The tip of a long steel shaft slides up to 500 mm inside a carbon tube of 41 mm bore, and it must be kept from rattling or scoring the wall. The shaft is 20 mm in diameter. A steel washer 35 mm across is screwed to its end, and a rubbery buffer, 35 mm outside, sits on the shaft behind the guide. In a rare fall the buffer pushes 13.8 kN through the guide into the washer. Air has to pass the guide as the shaft moves, and no grease is allowed. A year's robots use 800.

Dry sliding on carbon fibre calls for a plastic that won't score it, so I turn the disc from acetal rod. At 40.6 mm outside it has 0.2 mm of play all round, enough to slide freely and still steady the tip. The bore is 19.92 mm, a light press on the shaft; the washer keeps the disc from coming off.

In a fall the disc is squeezed between buffer and washer. The 0.5 mm chamfers on its bore and on the washer's rim leave a ring from 20.9 to 34 mm, about 565 mm². That is 13,800 / 565 = 24 MPa, which acetal bears. It is 5 mm thick.

A full disc would pump air like a piston. Two flats milled 36 mm apart open a gap of up to 2.5 mm on each side, and the round parts between them still guide.

The part in CadQuery (millimetres):

```python
"""Guide disc. z runs along the shaft from the universal joint at its other end; the shaft's tip and the disc's face on the washer lie at z = 672."""

import cadquery as cq

LEAD = 0.5  # lead-in on shafts and bores
SPLINE = 20
SPLINE_END = 672
TUBE = (45, 41)
THICKNESS = 5
DISC_FLATS = 36  # air passes its flats

disc = (
    cq.Workplane("XY", origin=(0, 0, SPLINE_END - THICKNESS))
    .circle((TUBE[1] - 0.4) / 2)
    .circle((SPLINE - 0.08) / 2)
    .extrude(THICKNESS)
    .edges("%CIRCLE")
    .chamfer(LEAD)
)

flats = cq.Workplane("XY", origin=(0, 0, SPLINE_END - THICKNESS)).rect(DISC_FLATS, 80).extrude(THICKNESS)

result = disc.intersect(flats)
```
